Air tubes and sensor wires reach a robot's chest at three connectors. This part holds them on its back. Datum: the middle connector's centre; x sideways, z up.

- Fixes to the rear edges of two chest plates, each 8 mm thick and centred on x ±56, with M4 threads at z 24 and 50.
- Carries three connectors, 44 wide and 30 high, at x −48, 0 and 48; each has two M3 threads at z ±10 and weighs 70 g.
- Tubes leave the connectors upwards. Those for the neck then cross forward between the chest plates, above z 25.
- A clip for each arm's tubes needs an M5 thread at (±88, 27).
- Tubes move against the edges whenever the waist or arms move.
- Required: 2 a year, for indoor use.

Everything here mounts on one plane and weighs little, so I laser-cut it from 4 mm 6061-T6 aluminium plate. That thickness gives the clips' M5 screws five turns of thread without a nut.

The lower part is a band from z −18 to 19, a little taller than the connectors. It is 140 mm wide at the bottom, exactly the width of three connectors at 48 mm pitch. Wings spread from there to x ±98 and carry the clips out beside the chest.

Two lugs rise to z 57 behind the chest plates for the M4 screws. Between them the plate is cut away down to z 19, over a width of 100 mm, and the neck's tubes go forward through that gap.

The outer corners are rounded to 5 mm and the gap's lower ones to 8. The whole plate is tumbled to take the burr off every edge that a tube can touch.

CAD program (build123d, mm):

```python
"""Back plate."""

from build123d import *

CLEAR = {3: 3.4, 4: 4.5, 5: 5.5, 6: 6.6, 8: 9.0}  # ISO 273 medium
CHEST_X = 52
CHEST_T = 8
BACK_T = 4
CONNECTOR_XS = (-48, 0, 48)
BACK_PLATE = [(70, -18, 5), (98, 19, 5), (98, 35, 5), (62, 57, 5), (50, 57, 2), (50, 19, 8)]  # half of it, from the connectors' middle
BACK_BOLT_ZS, BACK_CLIP = (24, 50), (88, 27)  # its screws, and the screw of the clip on each arm's tubes
CONNECTOR_BOLTS = 10
X = Vector(1, 0, 0)
Y = Vector(0, 1, 0)
DOWN = (Align.CENTER, Align.CENTER, Align.MAX)
BOTH = (-1, 1)


def facing(point, way, across=None):
    """A place at point whose z points along way, and whose x along across."""
    return Plane(origin=point, x_dir=across, z_dir=way).location


def outline(corners):
    with BuildSketch() as sketch:
        Polygon(*[c[:2] for c in corners], align=None)
        for u, v, size in (c for c in corners if len(c) > 2):
            corner = sketch.vertices().sort_by_distance((u, v, 0))[0]
            fillet(corner, size) if size > 0 else chamfer(corner, -size)
    return sketch.sketch


def mirrored(half):
    """A whole outline from its right half."""
    return half + [(-c[0], *c[1:]) for c in reversed(half)]


def slab(sketch, axis, start, end, mode=Mode.ADD):
    """Extrudes a sketch along an axis: (y, z) along X, (x, z) along Y, (x, y) along Z."""
    plane = Plane.YZ if axis == X else Plane.XZ if axis == Y else Plane.XY
    extrude(Pos(axis * start) * (plane * sketch), amount=end - start, dir=axis, mode=mode)


def drill(d, depth, way, *points):
    """Holes into the face that looks along way."""
    with Locations(*[facing(p, way) for p in points]):
        Cylinder(d / 2, depth, align=DOWN, mode=Mode.SUBTRACT)


with BuildPart() as part:
    slab(outline(mirrored(BACK_PLATE)), Y, 0, BACK_T)
    drill(5, BACK_T, Y, *[(s * BACK_CLIP[0], BACK_T, BACK_CLIP[1]) for s in BOTH])  # M5
    drill(CLEAR[4], BACK_T, Y, *[(s * (CHEST_X + CHEST_T / 2), BACK_T, z) for s in BOTH for z in BACK_BOLT_ZS])
    drill(CLEAR[3], BACK_T, Y, *[(x, BACK_T, s * CONNECTOR_BOLTS) for x in CONNECTOR_XS for s in BOTH])

result = part.part
```
